Background: two small 6 V motors each drive a plastic gear train through a pinion on the shaft. Production takes 60,000 pinions a year.

- Shaft: 2 mm steel, knurled, ending 11.8 mm from the motor's face.
- One motor drives a 28-tooth wheel at 9.45 mm between centres and must be geared down 28:9. The other drives a 22-tooth wheel at 7.95 mm. The same pinion serves both.
- Both wheels: module 0.5, 20° pressure angle, no profile shift, teeth from 10.3 to 11.7 mm from the motor's face.
- Nothing may stand past the shaft's end. The cover leaves 6.6 mm diameter round it.
- 9,100 rpm free; 5.5 mN m when stalled. Greased and enclosed.

The ratio asks for nine teeth. Unshifted, nine and 28 teeth of module 0.5 would run at 9.25 mm, so the extra 0.2 mm becomes a profile shift of 0.4. The same shift suits the 7.95 mm centre, and it thickens roots that nine standard teeth would undercut. The tips are shortened, to 5.75 mm across, inside the 6.6 mm room.

Acetal runs quietly against plastic wheels, and injection moulding gives the teeth without cutting. The load is light: 5.5 mN m at 2.3 mm is 2.4 N, or about 11 MPa at the teeth over the 1.4 mm that mesh.

The width of 3.5 mm is there for grip, not for the teeth. The bore is 1.94 mm, a 0.06 press on the knurled shaft, with a lead-in at the motor's side. From bore to tooth root there is 0.85 mm of wall. The grip at stall has to be tested.

The part in CadQuery (millimetres):

```python
"""Motor pinion. z runs outward from its end toward the motor, which lies 8.3 mm from the motor's face."""

from math import acos, cos, pi, radians, sin, tan
import cadquery as cq

LEAD_IN = 0.3
PRESS = 0.06
MOTOR_SHAFT_D = 2
PINION = (9, 0.5, 0.4)
PRESSURE_ANGLE, BACKLASH, DEDENDUM, SHORT_ADDENDUM, ROOT_R = 20, 0.1, 1.25, 0.85, 0.28
MOTOR_PINION_W = 3.5


def polar(r, angle):
    return r * cos(angle), r * sin(angle)


def bore(d, length):
    """A bore, d across, with a lead-in at its mouth."""
    profile = [(0, 0), (d / 2 + LEAD_IN * 0.7, 0), (d / 2, LEAD_IN), (d / 2, length), (0, length)]
    return cq.Workplane("XZ").polyline(profile).close().revolve(360, (0, 0), (0, 1))


def gear_outline(gear):
    """Involute spur teeth with round roots, the first on +x; those with profile shift have a shortened tip."""
    teeth, module, shift = gear
    alpha, pitch = radians(PRESSURE_ANGLE), module * teeth / 2
    base, tip, root = pitch * cos(alpha), pitch + module * (SHORT_ADDENDUM + shift if shift else 1), pitch - module * (DEDENDUM - shift)
    involute = lambda r: tan(acos(base / r)) - acos(base / r)
    half = lambda r: (module * (pi / 2 + 2 * shift * tan(alpha)) - BACKLASH / 2) / (2 * pitch) + involute(pitch) - involute(r)
    start = max(base, root + ROOT_R)
    flank = (start + tip) / 2
    outline = cq.Workplane("XY").moveTo(*polar(start, -half(start)))
    for k in range(teeth):
        middle, step = 2 * pi * k / teeth, 2 * pi / teeth
        outline = (
            outline
            .threePointArc(polar(flank, middle - half(flank)), polar(tip, middle - half(tip)))
            .threePointArc(polar(tip, middle), polar(tip, middle + half(tip)))
            .threePointArc(polar(flank, middle + half(flank)), polar(start, middle + half(start)))
            .threePointArc(polar(root, middle + step / 2), polar(start, middle + step - half(start)))
        )
    return outline.close()


def make_motor_pinion():
    return gear_outline(PINION).extrude(MOTOR_PINION_W).cut(bore(MOTOR_SHAFT_D - PRESS, MOTOR_PINION_W))


result = make_motor_pinion()
```
